A pivot bearing block for a rover's two-wheel bogie; four a year.

- It stands on a 45 mm wide beam. The pivot axis runs across the beam, 66 mm above its top face.
- Two M8 screws, drawn to 18 N m, come up through the beam, 20 mm ahead of and behind the axis. An open slot, 10 mm wide, runs along the middle of the beam's top face. The beam can take 6 mm dowels through this slot, as a slip fit in its core, which begins 14.5 mm down and is 3 mm thick there.
- The pivot is a 16 mm pin in a fork 45.2 mm wide inside. Two bronze bushes go in from the sides: 22 mm outside, 16.5 mm long, flange 30 x 1.5 mm.
- The fork also carries an 18 mm polyurethane buffer, with its centre 38 mm from the axis, 10° below straight ahead. The block must meet it after 20° of swing either way.
- Loads: 1.7 kN down, a sideways tipping moment of 150 N m at the pivot, and 3.4 kN at the buffer.
- Mud, rain, slow movement.

The fork sets the width: 45.2 mm less two 1.5 mm flanges and 0.2 mm of play leaves 42 mm. That suits 6061-T6 plate, milled in two set-ups.

The 22 mm bore takes both bushes and leaves 9 mm between them. The block reaches 32 mm behind the axis, 42 mm ahead and 26 mm above.

The stop is cut into the front: a 20 mm wide arc on the 38 mm radius, 18.5° to either side of the buffer's place and open forward. Its two ends meet the buffer after 20° of swing, so no extra stop is needed. Between arc and bore 17 mm of metal remains. Across the pivot, 38 mm of metal resists the tipping: 150,000 / (38 × 42²/6) = 13 MPa.

An 18 mm arc would be no wider than the buffer, which would rub along its inner wall through every swing, with mud between them. At 20 mm that wall lies at a radius of 28 mm, 1 mm clear of the buffer. The arc's ends are drawn in by the same 1 mm, or 1.5°, which keeps the swing at 20°.

The base has M8 threads 17 mm deep. Two pressed dowels, 10 mm behind and 34 mm ahead of the axis, place the block. Being unequal, they let the block go on only one way round. They must be 28 mm long, to reach through the slot into the beam's core. Across that gap they would bend, so the screws' grip takes the shear: 2 × 18 / (0.2 × 0.008) = 22,500 N, which at a friction of 0.15 holds 3.4 kN, twice the 1.7 kN load even if all of it acted along the joint.

CAD program (CadQuery, mm):

```python
"""Bogie block. The pivot passes through the origin; x is forward and y up. The notch takes the buffer."""

from math import cos, radians, sin
import cadquery as cq

PITCH = {3: 0.5, 4: 0.7, 5: 0.8, 6: 1, 8: 1.25}
CORE = {3: 2.5, 4: 3.3, 5: 4.2, 6: 5, 8: 6.8}
LEAD_IN = 0.5
SEAT_TIGHT = 0.02
DOWEL_D = 6
DOWEL_IN = 10
BOGIE_Z = 545
BOGIE_RANGE = 20
CHEEK_TOP = 479
BOGIE_BLOCK_W, BOGIE_BACK, BOGIE_FRONT, BOGIE_CROWN, BOGIE_BOLT_Y = 42, -32, 42, 26, 20
BOGIE_DOWEL_Y = (-10, 34)
BUSH_D = 22
BOGIE_BUFFER_D = 18
BUFFER_R = 38
BUFFER_ANGLE = -10
BUFFER_ROOM = 1  # between the buffer and the notch's inner wall


def polar(r, angle, along=0):
    """The point at radius r and angle, moved along the tangent."""
    a = radians(angle)
    return (r * cos(a) - along * sin(a), r * sin(a) + along * cos(a))


BUFFER_AT = polar(BUFFER_R, BUFFER_ANGLE)

base, width = CHEEK_TOP - BOGIE_Z, BOGIE_BLOCK_W
sweep = BOGIE_RANGE - BUFFER_ROOM / BUFFER_R / radians(1)  # shorter by the room, so that the ends meet the buffer at the full range
start, end = BUFFER_ANGLE - sweep, BUFFER_ANGLE + sweep
notch_r = BOGIE_BUFFER_D / 2 + BUFFER_ROOM
inner, outer = BUFFER_R - notch_r, BUFFER_R + notch_r

notch = (
    cq.Workplane("XY")
    .moveTo(*polar(outer, start))
    .threePointArc(polar(outer, BUFFER_ANGLE), polar(outer, end))
    .threePointArc(polar(BUFFER_R, end, notch_r), polar(inner, end))
    .threePointArc(polar(inner, BUFFER_ANGLE), polar(inner, start))
    .threePointArc(polar(BUFFER_R, start, -notch_r), polar(outer, start))
    .close()
    .extrude(width)
)
mouth = (
    cq.Workplane("XY")
    .center(BUFFER_R + BOGIE_BUFFER_D / 2, BUFFER_AT[1])
    .rect(BOGIE_BUFFER_D, 2 * BUFFER_R * sin(radians(BOGIE_RANGE)) + 11)
    .extrude(width)
)

piece = (
    cq.Workplane("XY")
    .moveTo(BOGIE_BACK, base)
    .lineTo(BOGIE_FRONT, base)
    .lineTo(BOGIE_FRONT, BOGIE_CROWN)
    .lineTo(BOGIE_BACK, BOGIE_CROWN)
    .close()
    .extrude(width)
    .edges("|Z and >Y")
    .fillet(4)
    .cut(notch)
    .cut(mouth)
    .cut(cq.Workplane("XY").circle(BUSH_D / 2).extrude(width))
)
piece = (
    piece.edges("%CIRCLE")
    .filter(lambda e: abs(2 * e.radius() - BUSH_D) < 1e-4)
    .chamfer(LEAD_IN)
)

bolts = [(-BOGIE_BOLT_Y, 0), (BOGIE_BOLT_Y, 0)]
result = (
    piece.copyWorkplane(cq.Workplane("XZ", origin=(0, base, width / 2)))
    # A blind thread, with its core hole three pitches deeper.
    .pushPoints(bolts)
    .hole(8, 17)
    .pushPoints(bolts)
    .hole(CORE[8], 17 + 3 * PITCH[8])
    # Blind holes that a dowel is pressed into.
    .pushPoints([(x, 0) for x in BOGIE_DOWEL_Y])
    .hole(DOWEL_D - SEAT_TIGHT, DOWEL_IN)
)
```
